- Upper half of a solar toy's gear housing. A child presses it on and prises it off. 200,000 a year; sunny sills, 60 °C.
- Datum: axle centre on the seam; x rearward, y along the axle, z up.
- Lower half: outline x −7.3 to 18.5, y ±22. Hexagon sockets, 1.7 mm across flats with three lands on a 1.51 mm circle, 2.8 mm deep, at x −4 and 12, y ±19.4. A peg at x 20.5, y −13.3 ends at z 2.3; its 1.6 mm tip at z 3.9.
- Axle 1.2 mm. Motor can 6 mm at x 7, y −9 to 5.5, to be held down.
- Gears 11.45 mm on both axes, y 6.4 to 11.8.
- Frame band: 10.35 mm inner radius about x 3, 15.6 mm wide, catching at x 10.8 with a 3.8 mm wide hook; tongue 2.3 mm thick at the front.
- Terminal coil 5.6 mm, pointing rearward at y −13.3, z 9, with a 6.8 mm tail; loose motor leads beside it.

ABS takes repeated pressing and prising, and moulding gives skin, ribs and pins in one shot. Walls are 1 mm with 1° of draft.

- Four 1.6 mm pins, 2.4 mm long, crush the sockets' lands. An ear at the rear takes the peg's tip in a socket of the same kind.
- A cross rib at y 2.7 and a saddle at y −7.3 hold the can down near both ends.
- Half-round notches of 1.3 mm carry the axle, so no bush is needed.
- The flat top runs back to a ledge at x 10.8, with a 2 × 4.2 mm window behind it for the hook. An 11 × 2.6 mm slot, shared with the lower half, takes the tongue.
- A domed boss holds the coil on six crush ribs. Its rear wall stops the tail from being pulled out, and a catch stops it from being pushed in.
- A fence keeps the loose leads off the axle.

The model, in CadQuery:

```python
"""Upper shell."""

import math
import cadquery as cq

DRAFT = 1  # degrees, on walls
RIB_DRAFT = 0.6  # degrees, on ribs and bosses; the pins are straight
WALL = 1
RIB = 0.9
PIN_TIGHT, PIN_LAND_W, PIN_LAND_L = 0.09, 0.2, 2  # on three narrow lands in a hexagon socket, which crush, so that a child closes and opens the shells by hand
FLUTE_RELIEF = 0.1
SPRING_TIGHT, SPRING_PLAY, CRUSH_RIBS, CRUSH_W = 0.09, 0.25, 6, 0.4  # on narrow ribs in a wider bore; they only steady a spring, which its tail holds
LEAD_IN = 0.3
POD_HALF, POD_R, POD_FRONT, POD_REAR = 22, 10.3, -7.3, 18.5
NOSE_X = POD_FRONT + POD_R  # centre of the round front
POD_STEP_Y, POD_STEP = 14.8, 1
POD_ARCH_R = 70  # the rear side is arched
POD_END_EDGE, POD_STEP_EDGE, POD_LAND = 0.9, 0.4, 0.1
LEDGE_X, HOOK_WINDOW = 10.8, (2, 4.2)  # under the band the flat top ends in a ledge, with a window for the frame's hook
KEY_SLOT_L, KEY_SLOT_H = 11, 2.6
RECESS_H = 3  # notch in the rear wall, between the cross ribs
SHELL_PINS = [(x, y) for x in (-4, 12) for y in (-19.4, 19.4)]
PIN_D = 1.6
PIN_L = 2.4
SOCKET_D = 3.5
CORNER_FILL = 2  # from a pin's axis into both walls: each boss is solid with its corner
BOSS_Y, BOSS_Z, BOSS_R, BOSS_FRONT, BOSS_REAR = -13.3, 9, 4.2, 4, 15.5  # terminal boss; its dome is centred at BOSS_FRONT
EAR_X, EAR_R, EAR_Z, EAR_T = 20.5, 3.8, 2.4, 3
EAR_ROOT_X = 18
CROSS_RIB_Y, SADDLE_Y, KEY_BOX_X = 2.7, -7.3, -3.4  # cross rib and saddle both bear on the steel can
FENCE_X, FENCE = 0.85, (-17.2, -9)  # a wall that keeps the slack of the motor's leads off the axle
SPRING_D = 5.6
SPRING_WIRE = 0.5
SPRING_SEAT = 12.5  # the inner face of the boss's rear wall, on which a pod spring's tail lies
CATCH_Y = -10
CATCH_L = 1.6
CATCH_Z = 5.3
AXLE_D = 1.2
AXLE_PLAY = 0.1
MOTOR_D, MOTOR_L, MOTOR_Y, MOTOR_FLOAT = 6, 14.5, 5.5, 0.1  # coreless motor 6 x 14.5; MOTOR_Y is its front face
MODULE = 0.4
PINION_TEETH = 8
GEAR_TEETH = 27
CENTRES = MODULE * (PINION_TEETH + GEAR_TEETH) / 2
BAND_HALF = 7.8
ROOT_BLEND = 0.3


def rib(x0, x1, y0, y1, crest, root):
    """A drafted rib that has these sizes at its crest and thickens toward its root; both are heights."""
    spread = (root - crest) * math.tan(math.radians(RIB_DRAFT))
    return (
        cq.Workplane(origin=((x0 + x1) / 2, (y0 + y1) / 2, root))
        .workplane(invert=True)
        .rect(abs(x1 - x0) + 2 * spread, abs(y1 - y0) + 2 * spread)
        .extrude(root - crest, taper=RIB_DRAFT)
    )


def stud(x, y, diameter, crest, root):
    """A drafted round boss, likewise."""
    spread = (root - crest) * math.tan(math.radians(RIB_DRAFT))
    cone = cq.Solid.makeCone(diameter / 2, diameter / 2 + spread, root - crest, cq.Vector(x, y, crest))
    return cq.Workplane(obj=cone)


def hexagon_socket(x, y, mouth, floor):
    """Room for a pin, which is pressed in between lands on every second flat, with a lead-in; mouth and floor are heights."""
    radius = (PIN_D + FLUTE_RELIEF) / 2 / math.cos(math.radians(30))
    corners = [
        (radius * math.cos(math.radians(angle)), radius * math.sin(math.radians(angle)))
        for angle in range(30, 390, 60)
    ]
    lands = (
        cq.Workplane(origin=(x, y, floor))
        .polarArray((PIN_D - PIN_TIGHT + LEAD_IN) / 2, 0, 360, 3)
        .rect(LEAD_IN, PIN_LAND_W)
        .extrude(-PIN_LAND_L)
    )
    lead_in = cq.Solid.makeCone(PIN_D / 2 + LEAD_IN, PIN_D / 2 - LEAD_IN, 2 * LEAD_IN, cq.Vector(x, y, mouth))
    return (
        cq.Workplane(origin=(x, y, mouth))
        .polyline(corners)
        .close()
        .extrude(floor - mouth)
        .cut(lands)
        .union(cq.Workplane(obj=lead_in))
    )


def press_pins():
    """The pins that point down, with a lead-in."""
    return (
        cq.Workplane()
        .pushPoints(SHELL_PINS)
        .circle(PIN_D / 2)
        .extrude(-PIN_L)
        .faces("<Z")
        .edges()
        .chamfer(LEAD_IN)
    )


def pod_drum(half, inset, edge):
    """The upper half of one step of the pod, `inset` inside the pod's greatest section."""
    front, rear, radius = POD_FRONT + inset, POD_REAR - inset, POD_R - inset
    arch = POD_ARCH_R - inset
    corner = rear - arch + math.sqrt(arch**2 - half**2)
    drum = (
        cq.Workplane()
        .moveTo(corner, half)
        .lineTo(front, half)
        .lineTo(front, -half)
        .lineTo(corner, -half)
        .threePointArc((rear, 0), (corner, half))
        .close()
        .extrude(radius, taper=DRAFT)
        .faces(">Z")
        .edges("<X or >X")
        .fillet(radius - POD_LAND)
    )
    if edge:
        drum = drum.faces("<Y or >Y").edges().filter(lambda e: e.Center().z > 0.01).fillet(edge)
    return drum


def pod_form(depth):
    """The upper half of the pod with its terminal boss: the skin at depth 0, the room inside at depth WALL."""
    radius = BOSS_R - depth
    rear = BOSS_REAR if depth == 0 else SPRING_SEAT + WALL - depth
    half = radius + 0.1
    boss = (
        cq.Workplane()
        .moveTo(BOSS_FRONT, BOSS_Y - half)
        .lineTo(rear, BOSS_Y - half)
        .lineTo(rear, BOSS_Y + half)
        .lineTo(BOSS_FRONT, BOSS_Y + half)
        .threePointArc((BOSS_FRONT - half, BOSS_Y), (BOSS_FRONT, BOSS_Y - half))
        .close()
        .extrude(BOSS_Z + radius, taper=RIB_DRAFT)
        .faces(">Z")
        .edges("not >X")
        .fillet(radius - POD_LAND)
    )
    drums = pod_drum(POD_STEP_Y - depth, depth, 0 if depth else POD_STEP_EDGE).union(
        pod_drum(POD_HALF - depth, POD_STEP + depth, POD_END_EDGE * (1 - depth / WALL / 2))
    )
    form = drums.union(boss)

    def at_boss_root(edge):
        """Whether an edge runs where the boss meets the drums, other than at its rear wall."""
        middle = edge.positionAt(0.5)
        if middle.z <= WALL / 2 or middle.x >= BOSS_REAR - WALL / 2:
            return False
        point = cq.Vertex.makeVertex(*middle.toTuple())
        return all(point.distance(body.val()) < 0.001 for body in (drums, boss))

    if depth == 0:
        form = form.edges().filter(at_boss_root).fillet(ROOT_BLEND)
    return form


def ear():
    return (
        cq.Workplane(origin=(0, 0, EAR_Z))
        .moveTo(BOSS_REAR - WALL, BOSS_Y - EAR_R)
        .lineTo(EAR_X, BOSS_Y - EAR_R)
        .threePointArc((EAR_X + EAR_R, BOSS_Y), (EAR_X, BOSS_Y + EAR_R))
        .lineTo(BOSS_REAR - WALL, BOSS_Y + EAR_R)
        .close()
        .extrude(EAR_T, taper=DRAFT)
        .faces(">Z")
        .edges("not <X")
        .fillet(POD_STEP_EDGE)
    )


def spring_socket(depth):
    """Room for a terminal, from z = 0 to its mouth: a drafted bore with straight crush ribs and a lead-in."""
    radius, crest = (SPRING_D + SPRING_PLAY) / 2, (SPRING_D - SPRING_TIGHT) / 2
    crush_ribs = (
        cq.Workplane()
        .polarArray(radius, 180 / CRUSH_RIBS, 360, CRUSH_RIBS)
        .rect(WALL, CRUSH_W)
        .extrude(depth)
    )
    mouth = radius + LEAD_IN / 2
    lead_in = (
        cq.Workplane("XZ")
        .polyline([
            (0, depth - 2 * LEAD_IN),
            (crest - LEAD_IN / 3, depth - 2 * LEAD_IN),
            (mouth, depth - LEAD_IN / 3),
            (mouth, depth + LEAD_IN),
            (0, depth + LEAD_IN),
        ])
        .close()
        .revolve(360, (0, 0, 0), (0, 1, 0))
    )
    return (
        stud(0, 0, 2 * radius, 0, depth)
        .cut(crush_ribs)
        .union(cq.Workplane().circle(crest).extrude(depth))
        .union(lead_in)
    )


def spring_bore():
    """A pod terminal's way through the rear wall of its boss."""
    return (
        spring_socket(BOSS_REAR - SPRING_SEAT + LEAD_IN)
        .rotate((0, 0, 0), (0, 1, 0), 90)
        .translate((SPRING_SEAT - LEAD_IN, BOSS_Y, BOSS_Z))
    )


def tail_catch():
    """The tooth behind which a pod spring's tail is turned, so that the spring can't be pushed in."""
    face = SPRING_SEAT - SPRING_WIRE - LEAD_IN / 6
    return (
        rib(face - CATCH_L, face, CATCH_Y, CATCH_Y + WALL, CATCH_Z, POD_R)
        .faces("<Z")
        .edges(">X")
        .chamfer(2 * LEAD_IN)
    )


def seam_notches():
    """What is cut out of a shell's rim: the axle's bearings, the slot for the frame's tongue and the rear notch."""
    axle = cq.Workplane("XZ").circle((AXLE_D + AXLE_PLAY) / 2).extrude(POD_HALF + WALL, both=True)
    key_slot = cq.Workplane("YZ", origin=(POD_FRONT - WALL, 0, 0)).slot2D(KEY_SLOT_L, KEY_SLOT_H).extrude(2.1 * WALL)
    recess = cq.Workplane(origin=(POD_REAR, 0, 0)).box(4 * WALL, 2 * CROSS_RIB_Y - 1.5 * RIB, RECESS_H)
    return axle.union(key_slot).union(recess)


def hook_window():
    return cq.Workplane(origin=(LEDGE_X + HOOK_WINDOW[0] / 2, 0, POD_R)).rect(*HOOK_WINDOW).extrude(-3 * WALL)


def motor_seat():
    return cq.Workplane("XZ", origin=(CENTRES, MOTOR_Y, 0)).circle(MOTOR_D / 2).extrude(MOTOR_L + MOTOR_FLOAT)


def half_shell():
    """What both shells have, as the upper one lies: skin, ear, terminal socket and catch, cross ribs, fence and corner bosses."""
    skin = pod_form(0)
    inner, rear_rib = CROSS_RIB_Y - RIB / 2, CENTRES + MOTOR_D / 2 + 3 * RIB
    fittings = (
        rib(POD_FRONT, POD_REAR, inner, inner + RIB, 0, POD_R)  # carries motor and axle
        .union(rib(POD_FRONT, KEY_BOX_X, -inner, -inner - RIB, 0, POD_R))  # the box that takes the frame's tongue
        .union(rib(KEY_BOX_X - RIB, KEY_BOX_X, -CROSS_RIB_Y, CROSS_RIB_Y, 0, POD_R))
        .union(rib(rear_rib, POD_REAR, -inner, -inner - RIB, 0, POD_R))
        .union(rib(CENTRES - MOTOR_D / 2, CENTRES + MOTOR_D / 2, SADDLE_Y - RIB / 2, SADDLE_Y + RIB / 2, MOTOR_D / 4, POD_R))
    )
    for x, y in SHELL_PINS:
        fittings = fittings.union(stud(x, y, SOCKET_D, 0, POD_R)).union(
            rib(x, x + math.copysign(CORNER_FILL, x), y, y + math.copysign(CORNER_FILL, y), 0, POD_R)
        )
    seat_r = SPRING_D / 2 + WALL
    spring_wall = (
        cq.Workplane("YZ", origin=(SPRING_SEAT, BOSS_Y, BOSS_Z))
        .moveTo(-seat_r, 0)
        .threePointArc((0, -seat_r), (seat_r, 0))
        .lineTo(seat_r, BOSS_R)
        .lineTo(-seat_r, BOSS_R)
        .close()
        .extrude(POD_REAR - SPRING_SEAT)
    )
    fittings = (
        fittings.union(rib(FENCE_X, FENCE_X + RIB, *FENCE, 0, BOSS_Z + BOSS_R))
        .union(tail_catch())
        .union(spring_wall)
        .intersect(skin)
    )

    band_front = NOSE_X + POD_R / 3
    spread = WALL * math.tan(math.radians(RIB_DRAFT))
    ledge = (
        cq.Workplane(origin=((band_front + LEDGE_X) / 2, 0, POD_R - WALL))
        .rect(LEDGE_X - band_front + 2 * spread, 2 * (BAND_HALF + spread))
        .extrude(WALL, taper=RIB_DRAFT)
    )
    ear_root = (  # the wall stands upright under the ear
        cq.Workplane()
        .polyline([
            (BOSS_REAR - WALL, BOSS_Y - EAR_R),
            (BOSS_REAR + WALL, BOSS_Y - EAR_R),
            (EAR_ROOT_X, BOSS_Y - EAR_R + EAR_ROOT_X - BOSS_REAR - WALL),
            (EAR_ROOT_X, BOSS_Y + EAR_R),
            (BOSS_REAR - WALL, BOSS_Y + EAR_R),
        ])
        .close()
        .extrude(EAR_Z)
    )
    return (
        skin.union(ear())
        .union(ledge)
        .union(ear_root)
        .cut(pod_form(WALL))
        .union(fittings)
        .cut(spring_bore())
        .cut(seam_notches())
        .cut(hook_window())
        .cut(motor_seat())
    )


def make_upper_shell():
    return (
        half_shell()
        .union(press_pins())
        .cut(hexagon_socket(EAR_X, BOSS_Y, EAR_Z, EAR_Z + EAR_T - WALL))  # takes the peg's tip
    )


result = make_upper_shell()
```
